Each drone has two of these, so 200 a year. The part holds the inner end of a boom that carries a satellite antenna. The boom is an aluminium tube, 10 mm outside and 8 mm inside. Its axis starts 12 mm above the body's top plate and rises outward at 25°. That starting point, dropped onto the plate, is the datum.

The antenna's lead, 1.8 mm thick, runs inside the boom and must come out toward the middle of the craft. The antenna has to stay upright, so the boom can't be allowed to turn. A hard landing puts about 5.5 N down at the antenna, 151 mm outboard. The boom with its foot must come off without opening the body. For its screws the top plate has two M3 self-clinching nuts, pressed in from below, 11 mm outboard of the datum: one 11 mm forward, one 11 mm aft.

Room on the plate: 8 mm inboard, 23 mm outboard, 15 mm forward, 16 mm aft.

The load is small: 5.5 N × 129 mm about the foot's outboard edge is 0.7 N m, and the two screws 11 mm inside that edge share about 65 N. Holding the angle matters more, so I mill the foot from 6061-T6 and bore it at 25° in one piece.

The body is 15 mm wide. A 10.2 mm bore takes the tube 21 mm deep, with 0.1 mm all round for epoxy. The drill's conical bottom is the tube's stop. A 7 mm hole carries on along the same axis and comes out of the back, so the lead runs straight through.

Glue alone wouldn't set the tube's angle, so a 2 mm pin crosses foot and boom 7 mm from the tube's end.

A flange 29 mm wide and 3 mm thick takes two M3 screws, one each side of the body. Both are reached from above, so the boom comes off with its foot.

The part in CadQuery (millimetres):

```python
"""Boom foot. Screwed to the top plate from above, so that a boom comes off with its foot; the origin lies under the inner end of the boom."""

from math import cos, radians, sin, tan
import cadquery as cq

M3_CLEAR = 3.2
PIN_HOLE = 2.05
LEAD_IN = 0.4
BOND = 0.2  # room for epoxy, on the bore's diameter
BOOM_D = 10
BOOM_ANGLE = 25
BOOM_RISE = 12
BOOM_PIN = 7
FOOT_W, FOOT_SOCKET, FOOT_BACK, COAX_BORE = 15, 21, 6, 7
FOOT_FLANGE_W, FOOT_FLANGE_T, FOOT_SCREW_X, FOOT_SCREW_Y = 29, 3, 11, 11
SIDES = (1, -1)


def polar(length, angle):
    return cq.Vector(length * cos(radians(angle)), length * sin(radians(angle)))


FOOT_SCREWS = [(FOOT_SCREW_X, s * FOOT_SCREW_Y) for s in SIDES]

mouth = cq.Vector(0, BOOM_RISE) + polar(FOOT_SOCKET, BOOM_ANGLE)
high, low = (mouth + polar(s * FOOT_W / 2, BOOM_ANGLE + 90) for s in SIDES)
back_top = high.y - (high.x + FOOT_BACK) * tan(radians(BOOM_ANGLE))

body = (
    cq.Workplane("XZ")
    .polyline([(-FOOT_BACK, 0), (low.x, 0), (low.x, low.y), (high.x, high.y), (-FOOT_BACK, back_top)])
    .close()
    .extrude(FOOT_W / 2, both=True)
    .edges("|Y")
    .edges("not <Z")
    .fillet(1)
)
flange = (
    cq.Workplane("XY", origin=(-FOOT_BACK, 0, 0))
    .box(FOOT_BACK + low.x, FOOT_FLANGE_W, FOOT_FLANGE_T, centered=(False, True, False))
    .faces(">Z")
    .workplane(origin=(0, 0, 0))
    .pushPoints(FOOT_SCREWS)
    .hole(M3_CLEAR)
)

# x runs out along the boom, from its inner end
boom = cq.Workplane("XZ", origin=(0, 0, BOOM_RISE)).transformed(rotate=(0, 0, BOOM_ANGLE))
bore_r = (BOOM_D + BOND) / 2
coax_r = COAX_BORE / 2
bore = (
    boom.polyline([
        (-FOOT_SOCKET, 0),
        (-FOOT_SOCKET, coax_r),
        (-(bore_r - coax_r) / tan(radians(59)), coax_r),  # the drill's point is the tube's stop
        (0, bore_r),
        (FOOT_SOCKET - LEAD_IN, bore_r),
        (FOOT_SOCKET, bore_r + LEAD_IN),
        (FOOT_SOCKET, 0),
    ])
    .close()
    .revolve(360, (0, 0, 0), (1, 0, 0))
)
pin_hole = boom.moveTo(BOOM_PIN, 0).circle(PIN_HOLE / 2).extrude(FOOT_W, both=True)

result = body.union(flange).cut(bore).cut(pin_hole)
```
